- Job: ceiling of the washable cargo space in a hospital delivery robot, and the upper part of the face that the door seal presses on.
- Datum: the ceiling's underside, the frame's front face (depth 0), and the middle of the opening.
- Side walls stand 287 mm either side of the middle; the back wall's inner face is 397 mm deep. They are 1 mm stainless steel, and the joints must be tight.
- A frame tube runs across the front, 4 mm above the underside. Its face reaches up to 29 mm and is 630 mm wide.
- The seal lies on that face from 11 to 21 mm up.
- Six M4 socket screws, 29 mm above the underside, are driven from below. Depth and offset (plus is to the left, seen from the front): (84, -260), (84, -30), (294, -260), (294, -30), (46.5, 225), (331.5, 225). Their access is closed by 16 mm snap-in plugs.
- Wiped daily with disinfectant. No load.
- 200 a year.

Nothing rests on a ceiling, so cleaning and joining decide. The walls are 1 mm stainless steel, and the same sheet in 304 welds to them without a crevice and stands the disinfectant.

The plate is 574 mm wide and fits between the walls. Its rear corners are cut off by 1 mm, to clear the bends where side and back walls meet, whose inner radius is 1 mm. That leaves an opening of 0.3 mm in each corner, which the weld closes; a cut of 2 mm would leave 1 mm, as much as the sheet is thick.

At the front, a flange turns up by 24 mm and lies on the frame's face. The seal needs the strip from 11 to 21 mm, so it is backed over its full width with 3 mm to spare. The flange is 628 mm long, wider than the plate, so that the seal's upper corners rest on it too. The bend takes up the first 2 mm above the underside, but the side walls' own flanges stop at 1 mm. Ends that started level with the top of the bend would leave a 1 mm slot on both sides, where the seal crosses. So the ends reach 0.85 mm further down, to 0.15 mm from the side walls' flanges, and this seam is welded and ground flush. A relief 0.5 mm wide parts each end from the bend; the weld fills it too.

Six holes of 16 mm sit under the screws. A 7 mm screw head and its key pass easily, and the plugs close them flush enough to wipe. Laser cutting and one bend make the whole piece; it is passivated after welding.

The model, in CadQuery:

```python
"""Liner lid, drawn upside down: the ceiling's underside faces up at z = -351, the frame's front face is at x = -189 with depth along +x, and offsets from the middle (y = 0) run along -y."""

import math
import cadquery as cq

PAN_Z = 246
DOOR_Y = -20
FORMED_T = 2.7
COVER_DRAFT = 3
HEAD_Y = 222
HEAD_Z = 1075
BACKING = (350, 56, 3)
BACKING_LEG = 65
BACKING_FOOT = 30
TUBE = 25
FRAME_X = (-176.5, 200.5)
CARGO_HALF = 290
ROOF_Z = 1000
ROOF_T = 3
LINER_T = 1
LINER_BACK_X = 209
LINER_FLANGE = 24
LINER_PLAY = (2, 3)
WELD_GAP = 0.15
BEND_RELIEF = 0.5
COVER_POST_X = 105
COVER_POST_YS = (-280, -50)
PLUG_HOLE = 16
SIDES = (-1, 1)


def grid(xs, ys):
    return [(x, y) for x in xs for y in ys]


def pair(half, middle=0):
    return (middle - half, middle + half)


DRAFT = math.radians(COVER_DRAFT)
FACE_X = FRAME_X[0] - TUBE / 2
ROOF_TOP = ROOF_Z + ROOF_T
CARGO_H, LINER_HALF = ROOF_Z - PAN_Z - 2 * TUBE, CARGO_HALF - LINER_PLAY[0] - LINER_T  # LINER_HALF: inside
COVER_POSTS = grid(pair(COVER_POST_X), COVER_POST_YS)
BACKING_Y, BACKING_Z = HEAD_Y - FORMED_T * math.cos(DRAFT), HEAD_Z - FORMED_T * math.sin(DRAFT)
BACKING_HEEL = BACKING_Y + (BACKING_Z - ROOF_TOP) * math.tan(DRAFT)  # where the legs of the bracket held by the two screws at offset 225 meet the roof
BACKING_FEET = grid(pair((BACKING[0] - BACKING_LEG) / 2), [round(BACKING_HEEL - 0.6 * BACKING_FOOT)])
LID_PLUGS = [(x, DOOR_Y - y) for x, y in COVER_POSTS + BACKING_FEET]

front, back, z = FACE_X - LINER_T, LINER_BACK_X - LINER_T, LINER_T - CARGO_H / 2
cut = LINER_T  # the inner radius of the bends between side and back walls
bend = 2 * LINER_T  # the outer radius of the bend between plate and flange
near, far = LINER_HALF + BEND_RELIEF, CARGO_HALF + LINER_FLANGE

# the plate, bent down into the flange at the front
lid = (
    cq.Workplane("XZ")
    .moveTo(front, z - LINER_FLANGE)
    .lineTo(front, z - bend)
    .tangentArcPoint((bend, bend))
    .lineTo(back, z)
    .lineTo(back, z - LINER_T)
    .lineTo(front + bend, z - LINER_T)
    .tangentArcPoint((LINER_T - bend, LINER_T - bend))
    .lineTo(front + LINER_T, z - LINER_FLANGE)
    .close()
    .extrude(LINER_HALF, both=True)
    .edges("|Z and >X")
    .chamfer(cut)
)

# the flange over its full width
flange = cq.Workplane("XY", origin=(front + LINER_T / 2, 0, z - LINER_FLANGE)).box(
    LINER_T, 2 * far, LINER_FLANGE - bend, centered=(True, True, False)
)

# the flange's ends reach the side walls' flanges
ends = (
    cq.Workplane("XY", origin=(front + LINER_T / 2, 0, z - bend))
    .pushPoints([(0, s * (near + far) / 2) for s in SIDES])
    .box(LINER_T, far - near, LINER_T - WELD_GAP, centered=(True, True, False))
)

lid = lid.union(flange).union(ends)

# the way to the top cover's screws
plugs = (
    cq.Workplane("XY", origin=(0, 0, z))
    .pushPoints(LID_PLUGS)
    .circle(PLUG_HOLE / 2)
    .extrude(-2)
)

result = lid.cut(plugs)
```
